- The innermost of three nested shafts in a robot's forearm; it takes the tool axis's power from a gear at the elbow to a coupling at the wrist.
- Datum: the gear's rear face, forward positive, in mm.
- Gear: 0 to 24, with a bore for a spline of 27 teeth, module 0.5.
- Ball bearings: 12 × 32 × 10 from -10 to 0; 17 × 26 × 5 from 68 to 73 and from 868 to 873.
- Oil seal 17 × 28 × 6 from 27 to 33, pushed on from the gear's end.
- Coupling: 19 teeth, module 0.8, from 912 on; the next shaft begins at 944.
- Between the 17 mm bearings the shaft runs in a bore of 24.
- 17 N m continuous, 42 N m peak, 2,750 rpm, both ways.
- 1,000 a year.

Whirling decides the diameter. Between bearings 800 mm apart, a 20 mm steel shaft has its first critical speed at about 3,800 rpm, against 2,750 in use. At 17 mm it would fall to 3,200, too close for comfort. Twenty also leaves 2 mm all round in the 24 mm bore.

I start from ground 20 mm bar, so the long middle needs no cutting, and turn only the ends. The 17 mm bearings stand against the bar's own shoulders, with circlip grooves outside them. The seal's track is 17 mm too, hardened and ground, with a 2 mm cone that leads the lip on.

The thinnest place under torque is the 12 mm neck where the gear's spline runs out: 16 × 42,000 / (π × 12³) = 124 MPa at peak. Tempered 42CrMo4 takes that with a wide margin. The front spline is 18 mm long and ends 4 mm short of the next shaft, so the two never touch as they warm.

The part in CadQuery (millimetres):

```python
"""Flange shaft, along z, forward positive. The gear's rear face, the brief's datum, lies at z = 112."""

import math
import cadquery as cq

EDGE_BREAK = 0.5
MOTOR_FACE = 90


def polar(r, angle):
    return r * math.cos(angle), r * math.sin(angle)


def half_gap(module, count, r, backlash):
    """Half the angle of a tooth gap at radius r, in radians."""
    pressure = math.radians(20)
    slope = math.acos(min(module * count / 2 * math.cos(pressure) / r, 1))
    return (math.pi / 2 + backlash / module) / count + math.tan(slope) - slope - math.tan(pressure) + pressure


def flank(module, count, backlash):
    """One flank as (radius, angle): the root fillet that the hob's rounded corner leaves, and the involute."""
    pitch_r, corner, pressure = module * count / 2, 0.38 * module, math.radians(20)
    deep = 1.25 * module - corner
    aside = math.pi * module / 4 + backlash / 2 - deep * math.tan(pressure) - corner / math.cos(pressure)
    root = []
    for lean in map(math.radians, (0, 25, 45, 62)):
        roll = deep * math.tan(lean)
        u, v = pitch_r - deep - corner * math.cos(lean), roll + corner * math.sin(lean)
        root.append((math.hypot(u, v), math.atan2(v, u) + (aside - roll) / pitch_r))
    low, high = root[-1][0], pitch_r + 1.1 * module
    radii = [low + (high - low) * k / 4 for k in (1, 2, 3, 4)]
    return root + [(r, half_gap(module, count, r, backlash)) for r in radii]


def tooth_gaps(module, count, start, end, backlash):
    """The gaps between involute teeth of 20 degrees about z, with a gap on +x."""
    points = [polar(r, a) for r, a in flank(module, count, backlash)]
    u, v = points[-1]
    gap = (
        cq.Workplane("XY", origin=(0, 0, start))
        .spline(points)
        .lineTo(u + module, 0)
        .lineTo(u, -v)
        .spline([(x, -y) for x, y in points[-2::-1]], includeCurrent=True)
        .close()
        .extrude(end - start)
        .val()
    )
    return cq.Compound.makeCompound(
        [gap.rotate(cq.Vector(0, 0, 0), cq.Vector(0, 0, 1), 360 * k / count) for k in range(count)]
    )


GEAR_WALL = MOTOR_FACE + 22
FLANGE_SPLINE = (0.8, 19)
GEAR_SPLINE = (0.5, 27)
SPLINE_TIP = 14.5
SPLINE_NECK = 12
RUN_OUT = 8
FLANGE_BEARINGS = (180, 980)

# The half section (r, z), with its sharp edges broken
outside = [
    (0, 99),
    (6, 99),
    (6, GEAR_WALL),
    (SPLINE_TIP / 2 - EDGE_BREAK, GEAR_WALL),
    (SPLINE_TIP / 2, GEAR_WALL + EDGE_BREAK),
    (SPLINE_TIP / 2, 136),
    # a cone of 22 degrees, over which a seal's lip climbs (DIN 3760)
    (7.7, 136),
    (8.5, 138),
    (8.5, FLANGE_BEARINGS[0] + 5),
    (10 - EDGE_BREAK, FLANGE_BEARINGS[0] + 5),
    (10, FLANGE_BEARINGS[0] + 5 + EDGE_BREAK),
    (10, FLANGE_BEARINGS[1] - EDGE_BREAK),
    (10 - EDGE_BREAK, FLANGE_BEARINGS[1]),
    (8.5, FLANGE_BEARINGS[1]),
    (8.5, 1023),
    (8.4, 1023),
    (8.4, 1052 - EDGE_BREAK),
    (8.4 - EDGE_BREAK, 1052),
    (0, 1052),
]

# (diameter, from, to)
grooves = (
    (11.5, 100.9, 102),
    (SPLINE_NECK, 136 - RUN_OUT, 136),
    (16.2, FLANGE_BEARINGS[0] - 1.1, FLANGE_BEARINGS[0]),
    (16.2, FLANGE_BEARINGS[1] + 5, FLANGE_BEARINGS[1] + 6.1),
    (13, 1023, 1034),
)

piece = cq.Workplane("XZ").polyline(outside).close().revolve(360, (0, 0, 0), (0, 1, 0))
for d, z0, z1 in grooves:
    piece = piece.cut(cq.Workplane("XY", origin=(0, 0, z0)).circle(11).circle(d / 2).extrude(z1 - z0))

piece = piece.cut(tooth_gaps(*GEAR_SPLINE, GEAR_WALL, 136 - RUN_OUT, 0), clean=False)
piece = piece.cut(tooth_gaps(*FLANGE_SPLINE, 1034, 1052, 0.04), clean=False)

result = piece
```
